This body joins a welding robot's elbow to its forearm. Datum: elbow axis along y; x forward, y left, z up; mm.

- Elbow reducer: face y = −50, pilot 124, sixteen M6 on 135. Peak 410 N m, oil-filled.
- Elbow motor: face y = −12, pilot 80, four M6 on 100.
- Hollow forearm reducer: axis z = 170, face x = 72, pilot 118, twelve M5 on 130.
- Its belt motor, 60 square and 160 long with bracket, lies 68 below that axis. Two M5 at x = 30.5, z = 89 and 115, on face y = −32.
- Hose tube, 44 outside, enters from behind at z = 170.
- Cable drum and stop block on face x = 100: four M4 on 160; two M5 and two 6 mm dowels on 156.
- Feeder bracket: M8 at x = −124, z = 19 and 39, on faces y = ±50.
- Conduit clamp: M6 at x = 100, y = −91, z = 32.5 and 121.5.
- Link arm's zeroing pin: notch at x = 86, z = 44, in face y = −104.
- Earth lug: M5 at x = 58, z = −30, on face y = −12.
- Link-arm buffers, 90 from the elbow, stop it at −202° and +82°, 75 J. At 0° the link arm is upright and the forearm level; plus is nose down.
- 400 a year.

Two gear seats at right angles, an oil room and a dry motor room have to share one stiff body. A sand casting in A356 does that, since cores form the rooms and 400 a year doesn't call for a permanent die. Walls are 7 mm.

The elbow hub is 164 mm across, round a 145 mm reducer. Reducer and motor bolt to opposite faces of one 38 mm deep wall, so the motor's face closes the oil room.

The belt motor goes in through a side opening of 166 × 91 mm on the left, which also supports the core in the mould.

On the right, one solid block carries the conduit clamp and both stop faces. Its stop faces are angled so that each meets its buffer squarely. Machined faces are cast with 3 mm of stock, and the side opening's rim with 6. The block's front falls short: under the conduit clamp it has only 1.6 to 2.2 mm as drawn, too little for a sand casting to clean up surely. The pattern must bring that front out to x = 103 before the part is made.

The part in CadQuery (millimetres):

```python
"""Arm housing."""

import math
import cadquery as cq

X, Y, Z = cq.Vector(1, 0, 0), cq.Vector(0, 1, 0), cq.Vector(0, 0, 1)
PITCH = {3: 0.5, 4: 0.7, 5: 0.8, 6: 1, 8: 1.25, 10: 1.5, 12: 1.75, 16: 2}
DRILL_STEP = 0.05  # between stock drills
LEAD_IN = 0.5
STOCK = 3  # on cast faces that are machined
DRAFT = 1.5
LAND_CORNER = 10


def facing(origin, way, across=None):
    return cq.Plane(origin, across or (Y if abs(way.x) > 0.9 else X), way)


def polar(radius, angle):
    return radius * math.cos(math.radians(angle)), radius * math.sin(math.radians(angle))


def ring(count, circle, start=None):
    start = 180 / count if start is None else start
    return [polar(circle / 2, start + 360 * k / count) for k in range(count)]


def grid(long, wide):
    return [(i * long / 2, j * wide / 2) for i, j in ((1, 1), (-1, 1), (-1, -1), (1, -1))]


MIDDLE = [(0, 0)]
ELBOW_OFFSET = 170
A3_TRAVEL = (-200, 80)
NOTCH_DEEP = 2
OVERRUN = 2


def stop_face(angle, offset, *radii):
    """Points of the face that meets a buffer squarely; the buffer stands so far ahead of a radius at this angle."""
    return [tuple(a + b for a, b in zip(polar(radius, angle), polar(offset, angle + 90))) for radius in radii]


# reducers: flange, pilot, length, case screws (thread, count, circle)
ELBOW_FLANGE_D, ELBOW_PILOT_D, ELBOW_LONG, ELBOW_SCREWS = 145, 124, 55, (6, 16, 135)
HOLLOW_FLANGE_D, HOLLOW_PILOT_D, HOLLOW_LONG, HOLLOW_SCREWS = 142, 118, 28, (5, 12, 130)
PILOT = 10
MOTOR_PILOT_D, MOTOR_CIRCLE, MOTOR_SCREW = 80, 100, 6
SMALL_MOTOR_SHAFT = 35
PULLEY_LONG = 12
A4_CENTRES = 68.1
CLAMP_SCREWS = [(-46.5, 0), (42.5, 0)]
LINK_FACE = -105  # y of both output faces that carry the link arm
A3_GAUGE = (86, 44)
NOTCH_Y = LINK_FACE + 1

A3_STOP = 24 / 2 + 20  # half the link's lug, and the buffer
A3_FACE, A3_MOTOR_FACE, ELBOW_R = LINK_FACE + ELBOW_LONG, -12, 82
NOSE = 100
ARM_WALL = 7
ARM_ROWS = [(-146, 74, 100, -12, 12, 2.5), (-138, 58, 124, -36, 36, 3), (-112, 50, 158, -52, 52, 3), (-60, 49, 204, -62, 62, 3), (10, 49, 241, -74, 74, 2.7),
            (60, 56, 255, -85, 85, 2.3), (NOSE + STOCK, 76, 259, -89, 89, 2.05)]  # forward, up, across
A3_SEAT, A3_MOTOR_SEAT = facing((0, A3_FACE, 0), -Y), facing((0, A3_MOTOR_FACE, 0), Y)
ON_NOSE = facing((NOSE, 0, ELBOW_OFFSET), X)
A4_SEAT = facing((NOSE - HOLLOW_LONG, 0, ELBOW_OFFSET), X)
A4_PULLEY_X, A4_MOTOR_Z, HOSE_WAY = 36, ELBOW_OFFSET - A4_CENTRES, 44
A4_MOTOR_X = A4_PULLEY_X + PULLEY_LONG - SMALL_MOTOR_SHAFT
HATCH, HATCH_RIM, HATCH_Y = [(-114, 65), (52, 65), (52, 156), (-76, 156), (-114, 126)], 12, 84
HATCH_SCREWS = [(-120, -78), (-30, -59), (58, -82), (58, -142), (-30, -162), (-99, -146)]
A4_BRACKET_THICK, A4_BRACKET_FOOT = 12, -32
A4_BRACKET_X = A4_MOTOR_X + A4_BRACKET_THICK / 2
A4_STOP_TURN = 15
A4_STOP_SCREWS, A4_STOP_DOWELS = ([polar(78, A4_STOP_TURN + 180 + way * turn) for way in (1, -1)] for turn in (6, 14))
SHELF_WIDE = 100
ARM_OIL = facing((ELBOW_R - 3, -30, 0), X)


def section(x, y0, y1, z0, z1, n, slope):
    """The outline across X at x: y0 to y1 wide at height 0, z0 to z1 high. n: 2 an ellipse, 3 full, 6 nearly square. Both halves lean in from the middle by slope, the draft."""
    y, half, edges = (y0 + y1) / 2, (y1 - y0) / 2, []
    for high in (z1, z0):
        lean = min(slope * abs(high), 0.6 * half)
        turns = [k * math.pi / 400 for k in range(401)]
        rise = [abs(math.sin(t)) ** (2 / n) if 0 < k < 400 else 0 for k, t in enumerate(turns)]
        fine = [cq.Vector(x, y + (half - lean * r) * math.copysign(abs(math.cos(t)) ** (2 / n), math.cos(t)), high * r) for t, r in zip(turns, rise)]
        run = [0]
        for a, b in zip(fine, fine[1:]):
            run.append(run[-1] + (b - a).Length)
        points = [fine[0]]
        for k in range(1, 12):
            s = run[-1] * k / 12
            i = max(j for j, r in enumerate(run) if r <= s)
            points.append(fine[i] + (fine[i + 1] - fine[i]) * ((s - run[i]) / (run[i + 1] - run[i])))
        points.append(fine[-1])
        ways = [cq.Vector(0, -lean, way * high).normalized() * (run[-1] / 12) for way in (1, -1)]
        edges.append(cq.Edge.makeSpline(points, tangents=ways, parameters=list(range(13)), scale=False))
    return cq.Wire.assembleEdges(edges)


def even(rows):
    """Rows at even steps, on curves that pass through the given ones and never overshoot them: a loft through uneven sections bulges."""
    steps = [math.hypot(b[0] - a[0], max(abs(v - u) for u, v in zip(a[1:5], b[1:5]))) for a, b in zip(rows, rows[1:])]
    rates = [[(v - u) / h for u, v in zip(a, b)] for a, b, h in zip(rows, rows[1:], steps)]
    slopes = [rates[0], *([2 * p * q / (p + q) if p * q > 0 else 0 for p, q in zip(a, b)] for a, b in zip(rates, rates[1:])), rates[-1]]
    out, count = [], min(max(round(sum(steps) / 15), 20), 40)
    for i in range(count):
        s, k = i * sum(steps) / (count - 1), 0
        while k < len(steps) - 1 and s > steps[k]:
            s, k = s - steps[k], k + 1
        t, h = s / steps[k], steps[k]
        out.append([(1 + 2 * t) * (1 - t) ** 2 * a + t * (1 - t) ** 2 * h * p + t * t * (3 - 2 * t) * b + t * t * (t - 1) * h * q
                    for a, b, p, q in zip(rows[k], rows[k + 1], slopes[k], slopes[k + 1])])
    return out


def body(rows, wall=0.0):
    """A smooth solid along X through rows (forward, up, up, across, across, n). With wall: the room inside."""
    if wall:
        near = [(rows[max(k - 1, 0)], rows[min(k + 1, len(rows) - 1)]) for k in range(len(rows))]
        rows = [(r[0], *(r[i] + wall * math.hypot(1, (b[i] - a[i]) / (b[0] - a[0])) * (1 if i % 2 else -1) for i in range(1, 5)), r[5])
                for r, (a, b) in zip(rows, near)]
    rows = even(rows)
    near = [(rows[max(k - 1, 0)], rows[min(k + 1, len(rows) - 1)]) for k in range(len(rows))]
    steep = [min(math.hypot(1, max(abs(b[1] - a[1]), abs(b[2] - a[2])) / (b[0] - a[0])), 4) for a, b in near]
    upright = cq.Location(cq.Plane.named("XZ"))
    return cq.Solid.makeLoft([section(*r, math.tan(math.radians(DRAFT)) * s).moved(upright) for r, s in zip(rows, steep)])


def outline(corners, radius):
    """A closed wire through corners (x, y), rounded."""
    face = cq.Face.makeFromWires(cq.Wire.makePolygon([cq.Vector(x, y, 0) for x, y in corners], close=True))
    return face.fillet2D(radius, face.Vertices()).outerWire()


def turned(profile, at):
    """A profile of (radius, height) revolved about a plane's normal."""
    return cq.Workplane("XZ").polyline(profile).close().revolve(360, (0, 0, 0), (0, 1, 0)).val().moved(cq.Location(at))


def drafted(wire, at, deep):
    """A cast block with this face on a plane, which widens toward its root."""
    root = wire.offset2D(deep * math.tan(math.radians(DRAFT)))[0]
    return cq.Solid.makeLoft([wire.moved(cq.Location(at)), root.moved(cq.Location(at) * cq.Location((0, 0, -deep)))], True)


def land(at, long, wide, high):
    """What a flat machined face on a plane takes away."""
    return cq.Workplane(at).rect(long, wide).extrude(high).edges(cq.selectors.ParallelDirSelector(at.zDir)).fillet(LAND_CORNER).val()


def seat(at, d, high):
    """What a round machined face on a plane takes away."""
    return turned([(0, 0), (d / 2, 0), (d / 2, high), (0, high)], at)


def pilot_bore(at, d, deep):
    """A bore that goes down from a plane, with a lead-in."""
    r = d / 2
    return turned([(0, -deep), (r, -deep), (r, -LEAD_IN), (r + LEAD_IN, 0), (0, 0)], at)


def notch(at, long):
    """A 90 degree zeroing notch along a plane's x."""
    wide = NOTCH_DEEP + 0.5
    groove = cq.Workplane("YZ", origin=(-long / 2, 0, 0)).polyline([(0, -NOTCH_DEEP), (wide, 0.5), (-wide, 0.5)]).close().extrude(long)
    end = cq.Workplane("YZ", origin=(long / 2, 0, 0)).polyline([(0, -NOTCH_DEEP), (wide, 0.5), (0, 0.5)]).close().revolve(180, (0, 0, 0), (0, -1, 0))
    return groove.union(end).union(end.rotate((0, 0, 0), (0, 0, 1), 180)).val().moved(cq.Location(at))


def drilled(d, deep, kind):
    """Size and full depth of the drill for these holes."""
    if kind == "tap":
        return round(d - PITCH[d] + 0.001, 1), deep + 3 * PITCH[d]
    return (round(DRILL_STEP * round(d / DRILL_STEP) - 0.2, 2), deep + 1) if kind == "ream" else (d, deep)


def holes(at, points, d, deep, kind="tap"):
    """Like holes that go down from a plane: drill, tap or ream."""
    core, full = drilled(d, deep, kind)
    below = [(core / 2, -deep), (core / 2, -full)] if full > deep else []
    point = core / 2 * math.tan(math.radians(20))
    profile = [(0, 0), (d / 2, 0), (d / 2, -deep), *below, (0, -full - point)]
    return [turned(profile, cq.Plane(at.toWorldCoords((x, y, 0)), at.xDir, at.zDir)) for x, y in points]


def reducer_seat(at, flange_d, pilot_d, screws, high, room=4, run_out=2):
    """The face, pilot bore and threads that take a reducer's case."""
    thread, count, circle = screws
    return [seat(at, flange_d + room, high), pilot_bore(at, pilot_d, PILOT + 2), *holes(at, ring(count, circle), thread, 2 * thread + run_out)]


# casting
hatch = outline([(x, -z) for x, z in reversed(HATCH)], 14)  # the side opening, seen from the robot's left
barrel = (
    cq.Workplane("XZ", origin=(0, A3_MOTOR_FACE + STOCK, 0))
    .circle(ELBOW_R)
    .extrude(A3_MOTOR_FACE - A3_FACE + 2 * STOCK)
    .faces("<Y").edges().fillet(5)
    .faces(">Y").edges().fillet(12)
)
web = (
    cq.Workplane("XZ", origin=(0, -15, 0))
    .polyline([(-58, -54), (70, -20), (NOSE - 4, 40), (NOSE - 4, 140), (-90, 140), (-126, 72)])
    .close()
    .extrude(32)
    .edges("|Y and (<X or >X) and (not >Z)").fillet(30)
    .edges("|Y and >Z").fillet(20)
    .faces("<Y or >Y").edges().fillet(9)
)
hatch_frame = cq.Solid.makeLoft([
    hatch.offset2D(HATCH_RIM + 2)[0].moved(cq.Location(facing((0, 0, 0), Y))),
    hatch.offset2D(HATCH_RIM)[0].moved(cq.Location(facing((0, HATCH_Y + 2 * STOCK, 0), Y))),
], True)
below = stop_face(A3_TRAVEL[1] + OVERRUN - 90, A3_STOP, 80, 98)
behind = stop_face(A3_TRAVEL[0] - OVERRUN - 90, -A3_STOP, 121, 80)
block = outline([*below, (below[1][0], 132), (behind[0][0], 132), *behind], 4)

arm = (
    cq.Workplane(obj=body(ARM_ROWS))
    .union(barrel)
    .union(web)
    .union(hatch_frame)
    .union(drafted(block, facing((0, NOTCH_Y - STOCK, 0), -Y), 87))  # carries the conduit clamp, and stops A3 both ways
)
for s in (1, -1):
    arm = arm.union(drafted(outline(grid(26, 68), 10), facing((-124, s * (SHELF_WIDE / 2 + STOCK), 29 + 14), Y * s), SHELF_WIDE / 2 + STOCK))

# rooms
pilot, bore = ELBOW_PILOT_D / 2 - STOCK, MOTOR_PILOT_D / 2 - STOCK
nose, front = HOLLOW_PILOT_D / 2 - STOCK, HOLLOW_FLANGE_D / 2 - 2
inner = [(-126, 64, 134, -42, 42, 3), *((x, 68, *rest) for x, _, *rest in ARM_ROWS[2:5]), (55, 70, 254, -84, 84, 2.3)]
ledge = drafted(outline(grid(32, 80), 4), facing((A4_BRACKET_X + 10, A4_BRACKET_FOOT + STOCK, A4_MOTOR_Z - 8), Y), 60)
opening = cq.Solid.extrudeLinear(hatch.moved(cq.Location(facing((0, -33, 0), Y))), [], Y * 140)
arm = (
    arm
    .cut(turned([(0, -40), (pilot - 2, -40), (pilot, -STOCK), (pilot, PILOT - 1), (bore, PILOT - 1), (bore, 70), (0, 70)], facing((0, A3_FACE, 0), Y)))
    .cut(cq.Workplane(obj=body(inner, ARM_WALL)).union(opening).cut(ledge))
    .cut(turned([(0, -30), (nose, -30), (nose, STOCK), (front, STOCK), (front, 70), (0, 72)], A4_SEAT))
    .cut(turned([(0, -160), (HOSE_WAY / 2 - STOCK, -150), (HOSE_WAY / 2 - STOCK, -50), (0, -50)], facing((0, 0, ELBOW_OFFSET), X)))
)

# machining
ARM_CUTS = [
    land(facing((80, NOTCH_Y, 75), -Y), 70, 140, 6),
    notch(facing((A3_GAUGE[0], NOTCH_Y, A3_GAUGE[1]), -Y, cq.Vector(A3_GAUGE[0], 0, A3_GAUGE[1])), 8),
    *reducer_seat(A3_SEAT, ELBOW_FLANGE_D, ELBOW_PILOT_D, ELBOW_SCREWS, 24, run_out=4),  # the two top holes go through into the dry motor room, and their screws close them
    land(facing((0, A3_MOTOR_FACE, -20), Y), 160, 133, 6),
    pilot_bore(A3_MOTOR_SEAT, MOTOR_PILOT_D, 10),
    *holes(A3_MOTOR_SEAT, ring(4, MOTOR_CIRCLE), MOTOR_SCREW, 15),
    *holes(A3_MOTOR_SEAT, [(0, 55)], 10, 29),  # drain
    *holes(facing((58, A3_MOTOR_FACE, -30), Y), MIDDLE, 5, 11),  # earth
    land(facing((-30, HATCH_Y, 103), Y), 210, 140, 8),
    *holes(facing((0, HATCH_Y, 0), Y), HATCH_SCREWS, 4, 9),
    land(facing((A4_BRACKET_X + 8, A4_BRACKET_FOOT, A4_MOTOR_Z), Y), 44, 72, 12),
    *holes(facing((A4_BRACKET_X, A4_BRACKET_FOOT, A4_MOTOR_Z), Y), [(11.5, -13), (11.5, 13)], 5, 12),
    land(ON_NOSE if False else facing((NOSE, -8, 140), X), 220, 260, 8),
    *reducer_seat(A4_SEAT, HOLLOW_FLANGE_D, HOLLOW_PILOT_D, HOLLOW_SCREWS, HOLLOW_LONG, room=2),
    *holes(ON_NOSE, ring(4, 160, -50), 4, 10),
    *holes(ON_NOSE, A4_STOP_SCREWS, 5, 14),
    *holes(ON_NOSE, A4_STOP_DOWELS, 6, 10, "ream"),  # the dowels also clock the drum
    *holes(facing((NOSE, -91, 79), X, Z), CLAMP_SCREWS, 6, 14),
    seat(facing((-58, 0, ELBOW_OFFSET), -X), HOSE_WAY + 0.2, 68),
    seat(ARM_OIL, 18, 16),
    *holes(ARM_OIL, MIDDLE, 10, 13),
    *holes(ARM_OIL, MIDDLE, 6, 46, "drill"),
]
for s in (1, -1):
    ARM_CUTS.append(land(facing((-124, s * SHELF_WIDE / 2, 29 - 3), Y * s), 48, 48, 8))
    ARM_CUTS.extend(holes(facing((-124, s * SHELF_WIDE / 2, 29), Y * s), [(0, -10), (0, 10)], 8, 18))

result = arm.cut(cq.Workplane().newObject(ARM_CUTS), clean=False)
```
